At the end of a 32 mm cylinder rod, an eye must take the pin of a welding gun's lever. Measured forward from the rod's end face, the pin's axis is at 30 mm and level, square to the rod. The pin runs in a lined bush, 18 mm outside and 15 long, and the lever's fork is 20 mm wide and leaves room for 60 mm forward of the rod. The rod offers a 22 mm pilot bore, 15 deep, and behind it an M20 x 1.5 thread that ends 37 mm from the face. Load is 13.5 kN in push and pull, plus 13 N m about the rod's axis. Spatter and water reach this piece, and we need 300 a year.

In push the eye's shoulder bears on the rod's end; in pull the load goes through the thread. The smallest section is the thread's relief, 17.6 mm across, at 13,500 / 243 = 56 MPa. A 21.9 mm pilot, 14 long, keeps the eye in line, so the thread isn't bent.

I turn shank, pilot and cone from 42 mm bar in 42CrMo4, then mill the head flat. That bar just holds a plate 40 high and 12 thick. Round the pin, bosses of 28 mm widen the plate to 18, which supports the whole 15 mm bush and leaves 1 mm a side in the fork.

Beside the bore 324 mm² remains, so the pull makes 42 MPa there. The tip tapers to 17 mm high at 52, with 13 mm of metal ahead of the bush. The piece is blackened, which gives only light rust protection and needs oil.

CAD program (CadQuery, mm):

```python
"""Rod eye."""

import cadquery as cq

RELIEF_W = 2.5
ROD_D = 32
ROD_PLAY = 0.05
EYE_THREAD = 20
EYE_SHANK = 34
EYE_PILOT_D = 22
EYE_PILOT_L = 14
EYE_PLAY = 0.1
EYE_RELIEF_D = 17.6
EYE_H, EYE_T, EYE_L, EYE_TIP_H, EYE_CORNER_Z, EYE_Z = 40, 12, 52, 17, 36.5, 30
EYE_COLLAR_L, EYE_BLANK_D, EYE_CONE_Z, EYE_BOSS_D, EYE_W = 2, 42, 9, 28, 18
EYE_SEAT_D = 18
THREAD_CHAMFER = 1.2
CHAMFER = 0.5

thread_r = EYE_THREAD / 2
pilot_r = (EYE_PILOT_D - EYE_PLAY) / 2
collar_r = (ROD_D - ROD_PLAY) / 2
seat_r = EYE_SEAT_D / 2

EYE_OUTSIDE = [
    (0, -EYE_SHANK),
    (thread_r - THREAD_CHAMFER, -EYE_SHANK),
    (thread_r, -EYE_SHANK + THREAD_CHAMFER),
    # thread relief
    (thread_r, -EYE_PILOT_L - RELIEF_W),
    (EYE_RELIEF_D / 2, -EYE_PILOT_L - RELIEF_W),
    (EYE_RELIEF_D / 2, -EYE_PILOT_L),
    # pilot and collar
    (pilot_r - CHAMFER, -EYE_PILOT_L),
    (pilot_r, -EYE_PILOT_L + CHAMFER),
    (pilot_r, 0),
    (collar_r, 0),
    (collar_r, EYE_COLLAR_L),
    # blank for the eye
    (EYE_BLANK_D / 2, EYE_CONE_Z),
    (EYE_BLANK_D / 2, EYE_L),
    (0, EYE_L),
]  # r, z
EYE_OUTLINE = [
    (-EYE_H / 2, -EYE_L),
    (-EYE_H / 2, EYE_CORNER_Z),
    (-EYE_TIP_H / 2, EYE_L),
    (EYE_TIP_H / 2, EYE_L),
    (EYE_H / 2, EYE_CORNER_Z),
    (EYE_H / 2, -EYE_L),
]  # y, z, running down past the shank

outline = cq.Workplane("YZ").polyline(EYE_OUTLINE).close().extrude(EYE_H, both=True)

# the waste on both sides of the flat eye
flats = (
    cq.Workplane("XY", origin=(0, 0, EYE_COLLAR_L))
    .pushPoints([(way * (EYE_T + EYE_H) / 2, 0) for way in (1, -1)])
    .rect(EYE_H, EYE_L)
    .extrude(EYE_L)
)

boss = (
    cq.Workplane("YZ", origin=(0, 0, EYE_Z))
    .circle(EYE_BOSS_D / 2)
    .extrude(EYE_W / 2, both=True)
)

# bearing seat, chamfered at both ends
seat = (
    cq.Workplane("XY", origin=(0, 0, EYE_Z))
    .polyline([
        (-EYE_W / 2, 0),
        (-EYE_W / 2, seat_r + CHAMFER),
        (-EYE_W / 2 + CHAMFER, seat_r),
        (EYE_W / 2 - CHAMFER, seat_r),
        (EYE_W / 2, seat_r + CHAMFER),
        (EYE_W / 2, 0),
    ])
    .close()
    .revolve(360, (0, 0), (1, 0))
)

eye = (
    cq.Workplane("XZ")
    .polyline(EYE_OUTSIDE)
    .close()
    .revolve(360, (0, 0), (0, 1))
    .intersect(outline)
    .cut(flats)
    .union(boss)
    .cut(seat)
)

result = eye
```
